The third gear wheel of a strong, very compact servo. Heights are from the gearbox deck.

- Driven by a hardened pinion 9.1 mm away: 11 teeth of module 0.3, 20 degrees, shift 0.45, toothed up to 8.7 mm high. Reduction 4.45 : 1.
- It turns a steel pinion on its own axis: 11 teeth of module 0.5, shift 0.42. The top 1.5 mm of this pinion, up to 8.7 mm high, is turned down to 5.43 mm and left soft, with stub teeth for the drive.
- The pinion's top end, and not the wheel, must take the thrust against a 3.5 mm bush at 8.8 mm.
- Torque at stall 1.9 N m; about 270 rpm.
- Room: from 6.7 to 8.9 mm high, and 7.8 mm in radius, where the top cover's wall stands.
- Greased, indoors.
- 3,000 a year.

At stall the teeth carry 1.9 N m / 7.35 mm = 260 N. Over a width of 1.5 mm at module 0.3 that is 580 MPa before the tooth's form is counted, far beyond brass, so the wheel is 16MnCr5, hobbed and case hardened. The roots have no real reserve at stall, which must be tested.

Forty-nine teeth give the ratio, and a shift of −0.1 suits the 9.1 mm centres. The outside is 15.24 mm, about 0.18 mm clear of the room's edge. At 1.5 mm thick, the wheel keeps free of the parts above and below.

Eleven slots, 0.35 mm high, are broached right through for the pinion's stubs. Once hard, they size the soft stubs as these are pressed in, so all eleven bear, at about 140 MPa.

The 3.5 mm bush is narrower than the wheel's 4.7 mm bore, so only the pinion touches it. A dish 0.1 mm deep in the top leaves the pinion's end standing proud, and keeps small burrs at the slots below it.

CAD program (CadQuery, mm):

```python
"""Upper wheel. Heights are from its underside, which lies 7.2 mm above the gearbox deck."""

from math import acos, cos, pi, radians, sin, tan
import cadquery as cq

EDGE = 0.1
BACKLASH = 0.01  # off each gear's tooth thickness; with the play of pins and bearings the output has 0.7 degrees at most


class Teeth:
    def __init__(self, module, count, shift=0, pressure_angle=20, topped=0, backlash=BACKLASH):
        self.module = module
        self.count = count
        self.shift = shift
        self.pressure_angle = pressure_angle
        self.topped = topped  # off the tips, on the diameter
        self.backlash = backlash

    @property
    def tip_d(self):
        return round(self.module * (self.count + 2 + 2 * self.shift) - self.topped, 3)

    @property
    def root_d(self):
        return round(self.module * (self.count - 2.5 + 2 * self.shift), 3)


UPPER_WHEEL = Teeth(0.3, 49, -0.1)
FINAL_PINION = Teeth(0.5, 11, 0.42)
PROUD = 0.1  # a pinion's end stands out of its wheel, as a thrust face
UPPER_WHEEL_T = 1.5
DISH_D, DISH_FLOOR_D = 10.6, 9.8  # in its top, as deep as the pinion stands proud
FINAL_SPIGOT_D = 5.4
FINAL_PILOT_D = 4.7


def polar(r, angle):
    return r * cos(angle), r * sin(angle)


def gear_outline(teeth):
    """Involute spur teeth, the first on +x."""
    alpha, step = radians(teeth.pressure_angle), 2 * pi / teeth.count
    pitch_r, tip_r, root_r = teeth.module * teeth.count / 2, teeth.tip_d / 2, teeth.root_d / 2
    base_r = pitch_r * cos(alpha)
    thickness = teeth.module * (pi / 2 + 2 * teeth.shift * tan(alpha)) - teeth.backlash
    start_r = max(base_r, root_r)
    radii = [start_r + (tip_r - start_r) * (k / 4) ** 1.5 for k in range(5)]
    flank = [(r, thickness / 2 / pitch_r + tan(alpha) - alpha - tan(acos(base_r / r)) + acos(base_r / r)) for r in radii]
    root_half = flank[0][1]
    outline = cq.Workplane("XY").moveTo(*polar(root_r, -root_half))
    for centre in (k * step for k in range(teeth.count)):
        rising = [polar(r, centre - half) for r, half in flank]
        falling = [polar(r, centre + half) for r, half in reversed(flank)]
        if root_r < base_r:
            outline = outline.lineTo(*rising[0])
        outline = (
            outline.spline(rising[1:], includeCurrent=True)
            .threePointArc(polar(tip_r, centre), falling[0])
            .spline(falling[1:], includeCurrent=True)
        )
        if root_r < base_r:
            outline = outline.lineTo(*polar(root_r, centre + root_half))
        outline = outline.threePointArc(polar(root_r, centre + step / 2), polar(root_r, centre + step - root_half))
    return outline.close()


def turned(*profile):
    """A round piece, from the (diameter, height) corners of its half section."""
    return (
        cq.Workplane("XZ")
        .polyline([(d / 2, z) for d, z in profile])
        .close()
        .revolve(360, (0, 0, 0), (0, 1, 0))
    )


def keys(teeth, spigot_d, length):
    """The stub teeth of a pinion, which its wheel takes; their flanks carry the torque."""
    spigot = cq.Workplane("XY").circle(spigot_d / 2).extrude(length)
    return gear_outline(teeth).extrude(length).intersect(spigot)


# the pilot bore, its lower edge broken, and the dish
bore = turned(
    (0, 0),
    (FINAL_PILOT_D + 2 * EDGE, 0),
    (FINAL_PILOT_D, EDGE),
    (FINAL_PILOT_D, UPPER_WHEEL_T - PROUD),
    (DISH_FLOOR_D, UPPER_WHEEL_T - PROUD),
    (DISH_D, UPPER_WHEEL_T),
    (0, UPPER_WHEEL_T),
)

wheel = gear_outline(UPPER_WHEEL).extrude(UPPER_WHEEL_T).cut(bore)
# eleven keys, 0.35 high and right through the wheel, bear 140 MPa at stall
wheel = wheel.cut(keys(FINAL_PINION, FINAL_SPIGOT_D, UPPER_WHEEL_T))

result = wheel
```
